Each drive wheel of a yard robot has a last gear stage in a closed, grease-filled case. This is the large gear on the wheel's axle.

- Mates with a 24-tooth spur pinion, module 1.5, 20° pressure angle, hardened, 18 wide. Centre distance 54 mm.
- Axle: 25.02 mm seat, with a shoulder of 31 diameter that the gear is pressed against. Key 8 × 7 × 14 with round ends, sunk 4 in the axle, its middle 8.5 from the shoulder.
- The seat is 19 long up to the neighbouring bearing. The case leaves a room of 80 diameter.
- Torque at the axle: 18 N m continuous, 45 N m peak, both directions, up to 94 rpm.
- -25 to +50 °C; it should outlast the robot.
- 240 a year.

A 54 mm centre distance and a 24-tooth pinion of module 1.5 leave 48 teeth: 72 pitch diameter, 75 outside, which clears the 80 mm room.

At 45 N m the tooth force is 45 / 0.036 = 1,250 N. With a face width of 16, root bending is about 1,250 / (16 × 1.5 × 0.41) = 127 MPa, easy for case-hardened 16MnCr5. The hard case is there for wear against a hard pinion. The pinion's teeth are 2 mm wider, so the gear needn't line up exactly.

The blank is a plain disc, turned, broached, hobbed and case-hardened. The bore is ground to 25 afterwards, because hardening moves it and it must press onto the axle. The key sees 3,600 N at the peak over its 6 mm of straight flank, about 200 MPa, before the press fit takes its share.

Teeth are thinned by 0.06 for backlash.

The part in CadQuery (millimetres):

```python
"""Axle gear. Its face at z = 16 lies against the axle's shoulder; z = 0 is the face toward the neighbouring bearing."""

import math
import cadquery as cq

GEAR_MODULE = 1.5
GEAR_TEETH = 48
GEAR_W = 16
AXLE_KEYS = [(8, 7, 14, 10.5, 25), (6, 6, 28, 70, 20)]  # DIN 6885, this gear's key and another on the same axle: width, height, length, middle from the bearing's end of the gear's seat, shaft


def teeth(module, count, backlash):
    """The section of a 20 degree involute gear with a tooth on +x."""
    pressure = math.radians(20)
    pitch = module * count / 2
    base, root, tip = pitch * math.cos(pressure), pitch - 1.25 * module, pitch + module
    involute = lambda a: math.tan(a) - a
    half = lambda r: (math.pi * module / 2 - backlash) / (2 * pitch) + involute(pressure) - involute(math.acos(base / r))
    polar = lambda r, a: (r * math.cos(a), r * math.sin(a))
    middle, step = (root + tip) / 2, 2 * math.pi / count
    section = cq.Workplane("XY").moveTo(*polar(root, -half(root)))
    for i in range(count):
        a = i * step
        if i:
            section = section.lineTo(*polar(root, a - half(root)))
        section = (
            section.threePointArc(polar(middle, a - half(middle)), polar(tip, a - half(tip)))
            .lineTo(*polar(tip, a + half(tip)))
            .threePointArc(polar(middle, a + half(middle)), polar(root, a + half(root)))
        )
    return section.close()


def keyway_top(key):
    return key[4] / 2 - KEY_DEPTH[key[0]] + key[1] + 0.3


def keyway(key, length):
    """A hub's keyway, toward +x."""
    return cq.Workplane("XY").box(keyway_top(key), key[0], length, centered=(False, True, False))


KEY_DEPTH = {5: 3, 6: 3.5, 8: 4}
BACKLASH = 0.06


def make_axle_gear():
    key = AXLE_KEYS[0]
    bore = cq.Workplane("XY").circle(key[4] / 2).extrude(GEAR_W)
    return (
        teeth(GEAR_MODULE, GEAR_TEETH, BACKLASH)
        .extrude(GEAR_W)
        .cut(bore)
        .faces("<Z")
        .edges(cq.selectors.NearestToPointSelector((0, 0, 0)))
        .chamfer(0.5)
        .faces(">Z")
        .edges(cq.selectors.NearestToPointSelector((0, 0, GEAR_W)))
        .chamfer(0.6)
        .cut(keyway(key, GEAR_W))
    )


result = make_axle_gear()
```
